When a side arm of the aircraft is folded back for the van, a spring plunger locks it. This bracket carries the plunger under the hub.

It hangs from two M5 screws, 44 mm apart, that also clamp the hub's lower plate and must not work loose. Measure from the midpoint between them on the plate's underside: u along the screw line outboard, v square to it toward the folded arm, w down. The plunger's head seats at u 75, v 65, w 42.5. Its axis lies square to u and 13° off upright, and the pin points up and away from the screws. The plunger has an M10 × 1 thread 17 mm long and a 5 mm thin nut.

Cornering puts about 200 N sideways on the pin. Expect rain and grit. We need 30 a year.

The plunger sits well to one side of its screws and at an angle, so a machined bracket would need a large block or several pieces. Sintered nylon makes foot, post and web as one, without tooling.

The foot is 6 mm thick. It spreads from the two screws to a 26 mm post beside them, which reaches 34 mm down. From there a web 22 mm wide runs out to the plunger, tilted 13° so that its faces are square to the plunger's axis. The web is 12 mm thick: the 17 mm thread less the 5 mm nut. Its hole is a plain 10.3 mm, because the nut does the clamping and a fine thread in nylon would wear.

The web is the part that bends. If all 200 N push in its plane, square to its length, 78 mm from the post, 15,600 N mm on 968 mm³ gives 16 MPa, about a third of the nylon's strength. The screw holes are 7.2 mm wide for steel sleeves, which keep the screws tight when the nylon creeps.

The model, in OpenSCAD:

```openscad
// Right keeper, drawn where it sits on the aircraft: the origin is the middle of the hub, z points up and the nose to -y.
//
// The brief's datum lies at (205.3, -229.6, -35). From there u runs 22 degrees off x toward -y, v 22 degrees off y toward x, and w down.

$fn = 96;
eps = 0.01;

MOTOR_CIRCLE = 1200;
ARM_LENGTH = 850;  // fold to rotor axis
SIDE_SWEEP = 22;  // of the four side arms, from the cross axis
FOLD_LEAN = 77;  // the side arms fold this far from straight toward their propellers
SHORT_FOLD = 96;
AZIMUTH = -30;
PLATE_T = 3;
HUB_GAP = 64;
HUB_IN = HUB_GAP / 2;
HUB_OUT = HUB_IN + PLATE_T;
BLOCK_SETBACK = 62;  // middle of the block to the fold
BLOCK_SCREW = [22, 31];
PIN_OFFSET = 22;
SLEEVE_D = 72;
SLEEVE_TAIL = 35;
SLEEVE_TRAVEL = 45;
COLLAR_Z = SLEEVE_TAIL + SLEEVE_TRAVEL;
COLLAR_W = 14;
COLLAR_D = SLEEVE_D;
POST_Z = COLLAR_Z + COLLAR_W / 2;
PLUNGER_D = 10;
PLUNGER_THREAD = 17;
PLUNGER_GAP = 1;
PLUNGER_NUT = 5;
KEEPER_T = PLUNGER_THREAD - PLUNGER_NUT;
KEEPER_POST = 48;
FORK_FOOT = 6;
LIMITER_D = 7;

// The seat of the plunger that holds the arm folded, from the middle of the root block; z points away from the arm.
seat_x = [cos(SHORT_FOLD), sin(SHORT_FOLD) * sin(FOLD_LEAN), -sin(SHORT_FOLD) * cos(FOLD_LEAN)];
seat_y = [sin(SHORT_FOLD), -cos(SHORT_FOLD) * sin(FOLD_LEAN), cos(SHORT_FOLD) * cos(FOLD_LEAN)];
seat_z = [0, -cos(FOLD_LEAN), -sin(FOLD_LEAN)];
fold_way = [0, sin(FOLD_LEAN), -cos(FOLD_LEAN)];
seat_at = [BLOCK_SETBACK, 0, 0]
    + PIN_OFFSET * (fold_way + seat_y)
    + POST_Z * seat_x
    + (COLLAR_D / 2 + PLUNGER_GAP + PLUNGER_THREAD) * seat_z;

// The post's middle, seen square to the seat
heel_way = [0, KEEPER_POST, -HUB_OUT - 20] - seat_at;
heel = [heel_way * seat_x, heel_way * seat_y];
post_top = -(seat_at + heel[0] * seat_x + heel[1] * seat_y)[2] - HUB_OUT + 3;

KEEPER_SCREWS = [for (s = [-1, 1]) [s * BLOCK_SCREW[0], 0]];

// The middle of the arm's root block, in the hub
module at_root() {
    translate([MOTOR_CIRCLE * cos(AZIMUTH), MOTOR_CIRCLE * sin(AZIMUTH), 0])
        rotate([0, 0, -SIDE_SWEEP])
            translate([-ARM_LENGTH - BLOCK_SETBACK, 0, 0])
                children();
}

// Between two screws of the root block, on the hub plate: z points away from the plate, and y toward the plunger.
module at_foot() {
    translate([0, BLOCK_SCREW[1], -HUB_OUT])
        rotate([0, 180, 0])
            children();
}

module at_seat() {
    multmatrix([
        [seat_x[0], seat_y[0], seat_z[0], seat_at[0]],
        [seat_x[1], seat_y[1], seat_z[1], seat_at[1]],
        [seat_x[2], seat_y[2], seat_z[2], seat_at[2]],
        [0, 0, 0, 1]
    ])
        children();
}

module foot_plate() {
    linear_extrude(FORK_FOOT)
        hull() {
            for (p = KEEPER_SCREWS)
                translate(p) circle(8);
            translate([0, KEEPER_POST - BLOCK_SCREW[1]]) circle(15);
        }
}

module post() {
    translate([0, KEEPER_POST - BLOCK_SCREW[1], 0])
        cylinder(r = 13, h = post_top);
}

module web() {
    translate([0, 0, -KEEPER_T])
        linear_extrude(KEEPER_T)
            hull() {
                circle(11);
                translate(heel) circle(11);
            }
}

at_root()
    difference() {
        union() {
            at_foot() {
                foot_plate();
                post();
            }
            at_seat() web();
        }
        at_foot()
            for (p = KEEPER_SCREWS)
                translate([p[0], p[1], -eps])
                    cylinder(d = LIMITER_D + 0.2, h = FORK_FOOT + 2 * eps);
        at_seat()
            translate([0, 0, -KEEPER_T - eps])
                cylinder(d = PLUNGER_D + 0.3, h = KEEPER_T + 2 * eps);
    }
```
